The operator guides a slab lifter by a handle that slides in two arms. This is the left arm.

- Distances count forward from the lifter's beam axis.
- Rear: lies in a socket, 67 x 42 mm inside, from 14 to 72.5 mm. Two M8 bolts come from below at 32 and 58 mm, into a tapped plate that lies inside the arm.
- Handle: a 28 mm tube on a block of 28.5 x 29.5 mm, sliding 356 mm between two M5 stop screws, put in from below at 266.4 and 667.6 mm. A 10 mm sprung button locks it from below at 289, 467 and 645 mm; a fingertip pushes it in.
- Front: ends at 797 mm in a bush that guides the tube. Two M5 screws from below hold its tongues at 789 mm.
- Vacuum: a pipe with a 30 mm boss enters from the right at 747 mm, its 10 mm hose already fitted. Its elbow, 13 mm thick and 34 mm high, lies inside the arm and takes an M5 screw from below at 763.5 mm. The hose leaves to the right near 305 mm.
- A control box is screwed on top at 190 and 342 mm.
- Load: 125 N down at 1246 mm.
- Wet, with slurry.
- 150 a year, and 150 right arms that may share stock.

Tube and hose must run side by side without touching, which asks for separate cells. No stock tube has them, so I have a profile extruded in 6063-T6, 65 x 40 mm. Two arms of 783 mm on each of 150 lifters use 235 m a year. The middle cell, 29 x 30 mm, guides the block. A duct of 13.5 x 35 mm lies on either side; the left one carries no hose here, but the right arm needs both, as its outer duct carries the tilt valve's air tubes, and so one die serves both arms.

Above and below the middle cell the wall is 5 mm, thick enough for the box's M5 threads and the M8 bolts. The other walls are 2 to 2.5 mm. At the rear button hole 125 N x 0.957 m = 120 N m gives about 18 MPa.

Each 10.5 mm button hole lies in a recess, 20 mm wide and 3.5 mm deep, so that a fingertip can follow the button in. The inner wall has a 31 mm notch, open at the front: the arm slides over the pipe and its fitted hose. A 100 x 22 mm slot lets the hose out. Bare aluminium does not rust in the wet slurry, but it pits where the brass bush and the stainless box and screws touch it: these joints must be bedded in jointing compound at assembly.

The model, in build123d:

```python
"""Left arm. Forward is -y, counted from the beam axis at y = 0; right is +x; x = 0 and z = 0 are the middle of the section."""

from build123d import *

INDEX_HOLE = 10.5
ARM_BOLT_YS = (-32, -58)
ARM_W = 65
ARM_H = 40
ARM_R = 3
ARM_REAR = -14
ARM_FRONT = -797
CELL_W, CELL_H, DUCT_W, DUCT_H, DUCT_X = 29, 30, 13.5, 35, 23.25
TONGUE_L = 16
TUBE_REAR = -665
HANDLE_TRAVEL = 356
SLIDER_L = 40
BUTTON_Y = TUBE_REAR + SLIDER_L / 2
RECESS_D = 20
RECESS_DEPTH = 3.5
BUTTON_YS = [BUTTON_Y + k * HANDLE_TRAVEL / 2 for k in range(3)]
TRAVEL_STOPS = [(11.5, TUBE_REAR - 2.6), (11.5, TUBE_REAR + SLIDER_L + HANDLE_TRAVEL + 2.6)]
VALVE_Y = -747
ELBOW_FRONT = -33
ELBOW_BOSS_D = 30
NOTCH_W = ELBOW_BOSS_D + 1
TILT_SCREWS = [(-7, -712), (-7, -764)]
LINE_SLOT_L, LINE_SLOT_W, LINE_SLOT_YS = 100, 22, {-1: -305, 1: -248}  # where the vacuum lines leave the arms
AIR_SLOT_L, AIR_SLOT_W, AIR_SLOT_Y, TILT_SLOT_YS = 70, 9.5, -335, (-620, -160)  # in the right arm's underside and outer wall
BOX_SCREW_YS = (-190, -342)
CLEAR = {3: 3.2, 4: 4.5, 5: 5.5, 6: 6.6, 8: 9, 10: 11, 16: 16.25}
SIDES = (-1, 1)
UP, DOWN, RIGHT, LEFT, BACK, FRONT = (0, 0, 1), (0, 0, -1), (1, 0, 0), (-1, 0, 0), (0, 1, 0), (0, -1, 0)
TURNS = {UP: (0, 0, 0), DOWN: (180, 0, 0), RIGHT: (90, 90, 0), LEFT: (90, -90, 0), BACK: (-90, 0, 0), FRONT: (90, 0, 0)}


def at(x, y, z, way=UP):
    """A place whose z points that way."""
    return Location((x, y, z), TURNS[way])


side = -1

with BuildPart() as part:
    with BuildSketch(Plane.XZ.offset(-ARM_REAR)):
        RectangleRounded(ARM_W, ARM_H, ARM_R)
        RectangleRounded(CELL_W, CELL_H, 1, mode=Mode.SUBTRACT)
        with GridLocations(2 * DUCT_X, 0, 2, 1):
            RectangleRounded(DUCT_W, DUCT_H, 1, mode=Mode.SUBTRACT)
    extrude(amount=ARM_REAR - ARM_FRONT)
    with BuildSketch():  # underside
        with Locations([(0, y) for y in ARM_BOLT_YS]):
            Circle(CLEAR[8] / 2)
        with Locations(TRAVEL_STOPS):
            Circle(2.5)  # M5
        with Locations([(k * DUCT_X, ARM_FRONT + TONGUE_L / 2) for k in SIDES] + [(-side * DUCT_X, VALVE_Y + ELBOW_FRONT / 2)]):
            Circle(CLEAR[5] / 2)
    extrude(amount=-ARM_H, mode=Mode.SUBTRACT)
    with BuildSketch():  # top
        with Locations([(0, y) for y in BOX_SCREW_YS] + (TILT_SCREWS if side > 0 else [])):
            Circle(2.5)  # M5
    extrude(amount=ARM_H, mode=Mode.SUBTRACT)
    with BuildSketch(Plane.YZ.offset(-side * DUCT_X)):  # inner wall; the cross pipe slides into the notch with its hoses on
        SlotCenterPoint((ARM_FRONT, 0), (VALVE_Y, 0), NOTCH_W)
        with Locations((LINE_SLOT_YS[side], 0)):
            SlotOverall(LINE_SLOT_L, LINE_SLOT_W)
    extrude(amount=-side * DUCT_W, mode=Mode.SUBTRACT)
    if side < 0:
        with Locations([at(0, y, -ARM_H / 2, DOWN) for y in BUTTON_YS]):  # a fingertip follows the button in
            CounterBoreHole(INDEX_HOLE / 2, RECESS_D / 2, RECESS_DEPTH, ARM_H / 2)
    else:  # the tilt valve's lines
        with BuildSketch(Plane.YZ.offset(DUCT_X)):
            with Locations([(y, 0) for y in TILT_SLOT_YS]):
                SlotOverall(LINE_SLOT_L, LINE_SLOT_W)
        extrude(amount=DUCT_W, mode=Mode.SUBTRACT)
        with BuildSketch():
            with Locations((DUCT_X, AIR_SLOT_Y)):
                SlotOverall(AIR_SLOT_L, AIR_SLOT_W, rotation=90)
        extrude(amount=-ARM_H, mode=Mode.SUBTRACT)

result = part.part
```
